Two identical rods cross the steel chassis of a small printer. One is the lid's hinge; the other stops the open lid. Each passes through 4.15 mm holes in two 1.5 mm side plates, 97.6 mm apart over their outer faces. Measured from the middle, the lid's 1.2 mm arms sit at 43.5 to 44.7 mm on both sides, turning on the first rod and striking the second. When the open lid is forced back, each arm loads its rod with up to 130 N. A lift spring with a 5.2 mm bore is coiled round the hinge. The housing's skin passes 5 mm from either axis, and the rods must come out again for repair. With two in each printer, that makes 100,000 a year for dry indoor use.

The arms press close to the side plates, so the rod bends little. With 130 N acting 4 mm inboard of the plate's middle, the moment is about 510 N·mm, and a 4 mm rod sees some 80 MPa. Plain cold-heading steel, C10C, carries that, and zinc plating is enough indoors. The same diameter leaves 0.15 mm of play in the holes and 0.6 mm all round inside the spring.

For 100,000 a year I have the head formed in one blow and the groove rolled, with no turning. The head is 6.4 mm across and 1.5 mm thick, so it stays inside the 5 mm to the skin. At the other end a 3.2 mm E-clip sits in a 0.7 mm groove, which lets the rod be drawn out for repair. The groove is placed to give 0.6 mm of end play over the 97.6 mm, and the rod is 100 mm long under its head. A 0.3 mm chamfer leads it through the holes.

CAD program (FreeCAD, mm):

```python
"""Hinge rod. z = 0 is under the head, at a side plate's outer face, 48.8 mm from the middle; z runs along the rod to the clip's end."""

import FreeCAD as App
import Part
from FreeCAD import Vector

CHASSIS_T = 1.5
CHASSIS_X = 47.3
OUTSIDE_X = CHASSIS_X + CHASSIS_T
ROD_D = 4
GROOVE_D = 3.2
GROOVE_W = 0.7
ROD_HEAD = [(0, -1.5), (2.8, -1.5), (3.2, -1.1), (3.2, 0), (0, 0)]
HINGE_GROOVE = 2 * OUTSIDE_X + 0.6
PIN_END = 1.8
length = HINGE_GROOVE + PIN_END

profile = Part.makePolygon([Vector(x, 0, z) for x, z in ROD_HEAD + ROD_HEAD[:1]])
head = Part.Face(profile).revolve(Vector(0, 0, 0), Vector(0, 0, 1), 360)

groove_base = Vector(0, 0, HINGE_GROOVE - 0.05)
groove = Part.makeCylinder(ROD_D / 2 + 1, GROOVE_W, groove_base).cut(
    Part.makeCylinder(GROOVE_D / 2, GROOVE_W, groove_base)
)

body = Part.makeCylinder(ROD_D / 2, length)
end_edges = [e for e in body.Edges if e.BoundBox.ZMin > length - 0.01]
body = body.makeChamfer(0.3, end_edges)
body = body.cut(groove).fuse(head).removeSplitter()

result = body
Part.show(result)
```
